Behind the rear spar, the inner part of a UAV's wing has no moving flap. This piece is the fixed upper surface there.

Measured from the flap hinge line (x forward, z up) and the aircraft's centre (y outboard):

- It starts just behind the wing skin, which ends at x = 18.
- It ends at the trailing edge, x = −301 at y = 248 and x = −270 at y = 695.
- Its outer face lies at z = 56 in front and −42 behind at the inboard end, and at 51 and −37 at the outboard end.
- Two 6 mm ribs, at y = 248 to 254 and 689 to 695, and a wedge of rigid foam between them carry it.
- Air load: up to 2.4 kPa of suction.
- Outdoors, painted, next to PC-ABS skins.
- 24 a year, for left and right wings.

The four corners lie in one plane to within a millimetre, so this surface needs no forming tool. A flat sheet does, and turned over it serves the other wing.

I rout it from 2 mm PC-ABS, the plastic of the skins beside it, so that they expand together. A laser would char the edges and drive poisonous fumes out of the ABS. The blank is a plain trapezium, 447 mm long, about 332 mm wide inboard and 301 mm outboard. Its front edge stands 1 mm behind the wing skin.

Alone, a 2 mm sheet would bow badly over the 435 mm between the ribs. The foam wedge supports it almost everywhere, and 2.4 kPa is only 0.0024 MPa on the glue. So the panel has no stiffeners and no screw holes, and is simply bonded on.

CAD program (CadQuery, mm):

```python
"""Upper root panel, lying flat. The origin is the inboard end of its trailing edge, at half its thickness; x runs outboard along that edge, y aft, z out of the wing."""

import math
import cadquery as cq

UPPER = 1
BOND = 0.1
STUB_Y = 245
ROOT, TIP = (230, 498, 800, 0.18), (3200, 371, 472, 0.16)  # y, leading edge, chord, thickness
CAMBER, CAMBER_AT = 0.04, 0.4
WING_WALL, SKIN_START, SKIN_END = 2, STUB_Y + 3, 18
RIBS = {"boom": (689, 6)}  # inboard face, thickness


def solve(function, value, low, high):
    """Where a steadily rising or falling function takes the value."""
    rising = function(high) > function(low)
    for _ in range(26):
        middle = (low + high) / 2
        low, high = (middle, high) if (function(middle) < value) == rising else (low, middle)
    return (low + high) / 2


def naca_half(u, thickness):
    return 5 * thickness * (0.2969 * math.sqrt(u) - 0.126 * u - 0.3516 * u ** 2 + 0.2843 * u ** 3 - 0.1015 * u ** 4)


def camber(u):
    return CAMBER * (1 - ((u - CAMBER_AT) / (CAMBER_AT if u < CAMBER_AT else 1 - CAMBER_AT)) ** 2)


def foil_point(section, v):
    """v is the root of the fraction of the chord, negative on the lower face."""
    _, nose, chord, thickness = section
    mean = camber(v * v) - camber(nose / chord) * v * v * chord / nose
    return nose - chord * v * v, chord * (mean + math.copysign(naca_half(v * v, thickness), v))


def foil_z(section, face, x):
    v = solve(lambda v: foil_point(section, face * v)[0], x, 0.05, 1)
    return foil_point(section, face * v)[1]


def along_wing(y, root, tip):
    return root + (tip - root) * (y - ROOT[0]) / (TIP[0] - ROOT[0])


def wing_z(x, y, face):
    return along_wing(y, foil_z(ROOT, face, x), foil_z(TIP, face, x))


def trailing_edge(y):
    (x0, z0), (x1, z1) = (foil_point(s, 1) for s in (ROOT, TIP))
    return cq.Vector(along_wing(y, x0, x1), y, along_wing(y, z0, z1) - 1)


def panel_plane(y0, y1, face):
    """The outer face of a fixed trailing panel: x along the trailing edge, z outward."""
    a, b = (trailing_edge(y) + cq.Vector(0, 0, face * (WING_WALL + BOND)) for y in (y0, y1))
    normal = (b - a).cross(cq.Vector(SKIN_END, y0, wing_z(SKIN_END, y0, face)) - a)
    return cq.Plane(origin=a, xDir=b - a, normal=normal * math.copysign(1.0, normal.z * face))


def panel_point(plane, x, y):
    n, o = plane.zDir, plane.origin
    return cq.Vector(x, y, o.z - (n.x * (x - o.x) + n.y * (y - o.y)) / n.z)


face = UPPER

y0, y1 = SKIN_START, sum(RIBS["boom"])
plane = panel_plane(y0, y1, face)
corners = [(trailing_edge(y0).x, y0), (trailing_edge(y1).x, y1), (SKIN_END - 1, y1), (SKIN_END - 1, y0)]
outline = [plane.toLocalCoords(panel_point(plane, *c)) for c in corners]

result = (
    cq.Workplane("XY")
    .polyline([(p.x, p.y) for p in outline])
    .close()
    .extrude(WING_WALL / 2, both=True)
)
```
